- In each of a robot hand's four fingers, this pin lets a link turn the fingertip, and a return spring pulls on it too. 4,000 a year.
- Datum: the finger's middle plane, square to the pin.
- It is fixed in a fork 9.2 mm wide with bores reamed to 2.49 mm. One cheek starts 2.7 mm from the plane, the other 3.5 mm.
- A bronze link 1.5 mm thick turns on it in the middle plane and loads it with up to 120 N.
- On the side of the thinner cheek, the spring's open hook lies 2.15 mm from the plane: 0.35 mm wire, 1.8 mm bore, up to 3.7 N. It must not wander along the pin.
- As the finger opens, both ends pass under a shell with 0.3 mm to spare on each side, so nothing may stand proud. In the fist they lie outside the shell, which then can't keep the pin in.

The spring needs a fixed place between link and cheek, so the pin has a groove 2.15 mm from its middle. The groove is 0.6 mm wide for the 0.35 mm wire. Its root is 1.6 mm in diameter, so the hook's 1.8 mm bore seats freely.

That groove is the weakest section. The thinner cheek takes 120 x 2.7 / 6.2 = 52 N. At the groove's inner edge, 1.65 mm from the cheek, this bends the pin with 86 N mm. A 1.6 mm root has 0.40 mm³, which gives about 215 MPa. At full diameter the middle sees about 105 MPa. Hardened 420 stainless carries both, and gives the bronze link a hard surface to run on.

The pin is turned, hardened and ground to 2.5 mm h6, which is 0.004 to 0.010 mm over the bores. At 9.2 mm long it ends flush with the fork. Tapered ends start it into the light press fit. As the shell doesn't keep the pin in when the finger is bent, its seat in the thicker cheek, which it enters last, takes a drop of retaining compound.

The part in CadQuery (millimetres):

```python
"""Root pin. The coupling link turns on it, and the finger's spring hooks in its groove."""

import cadquery as cq

SMALL_PIN = 2.5
FORK = 9.2
FINGER_SPRING_Z = 2.15
ROOT_GROOVE = (0.6, 1.6)  # width and root of the groove in the root pin, for a hook of 1.8 inside
d = SMALL_PIN
length = FORK
groove = ROOT_GROOVE
z = FINGER_SPRING_Z

end, r, (width, root) = length / 2, d / 2, groove
half = [(r, end - 0.4), (r - 0.15, end), (0, end)]
pin = (
    cq.Workplane("XZ")
    .polyline(half + [(x, -y) for x, y in half[::-1]])
    .close()
    .revolve(360, (0, 0), (0, 1))
)
ring = (
    cq.Workplane("XY", origin=(0, 0, z - width / 2))
    .circle(d)
    .circle(root / 2)
    .extrude(width)
)

result = pin.cut(ring)
```
